The removable wing panels of a drone are located by steel pins that slide into sockets, and a hand knob keeps each pin from pulling out. Design the socket.

Interfaces, measured along the pin's axis from the outer face of the rib that holds the socket:
- Rib: 6 mm birch plywood, with a 14.2 mm hole.
- Pin: 9.94 mm diameter, reaching 27.4 mm deep, the last 5 mm a cone. Its groove is centred at 15 mm, 4.4 wide and 7 across at the root.
- Knob: an M4 thumb screw, square to the axis, whose tip drops into the groove.
- The nearest wing skin is 12 mm from the axis.

The worst load is 880 N across the pin, when one rotor pulls fully and its partner not at all. Panels are fitted and removed outdoors for years, and any panel must fit any aircraft. 360 a year.

Interchangeable panels need a true bore in a true place. The place comes from bonding the socket on a jig's master pin; the bore I ream to 10 mm, which leaves 0.06 of play on the pin.

It is a turned piece of 6061 aluminium with two diameters. A 14 mm neck, 6 long, fills the rib's hole, and a 22 mm body behind it seats on the rib's inner face. The neck presses on the plywood with 880 / (14 × 6) = 10.5 MPa.

The body's 11 mm radius keeps 1 mm from the nearest skin and leaves a wall of 6 mm, enough thread for the M4 knob, tapped at 15 mm to meet the groove. The bore goes right through the 26 mm length, so the pin's nose never bottoms and dirt is pushed out. A small chamfer at the mouth helps the pin in.

CAD program (CadQuery, mm):

```python
"""Lock socket. Reamed, and bonded in its rib on the jig's master pin; the knob's M4 tip drops into the pin's groove"""

import cadquery as cq

PLY = 6
LOCK_D = 10
LOCK_REACH = 15
SOCKET_NECK, SOCKET_D, SOCKET_LENGTH = 14, 22, 26

socket = (
    cq.Workplane("XY")
    .circle(SOCKET_NECK / 2)
    .extrude(PLY)
    .faces(">Z")
    .workplane()
    .circle(SOCKET_D / 2)
    .extrude(SOCKET_LENGTH - PLY)
    .faces(">Z")
    .workplane()
    .hole(LOCK_D)
    .faces("<Z")
    .edges()
    .chamfer(0.4)
)
socket = socket.cut(
    cq.Workplane("YZ", origin=(0, 0, LOCK_REACH)).circle(2).extrude(SOCKET_D)
)

result = socket
```
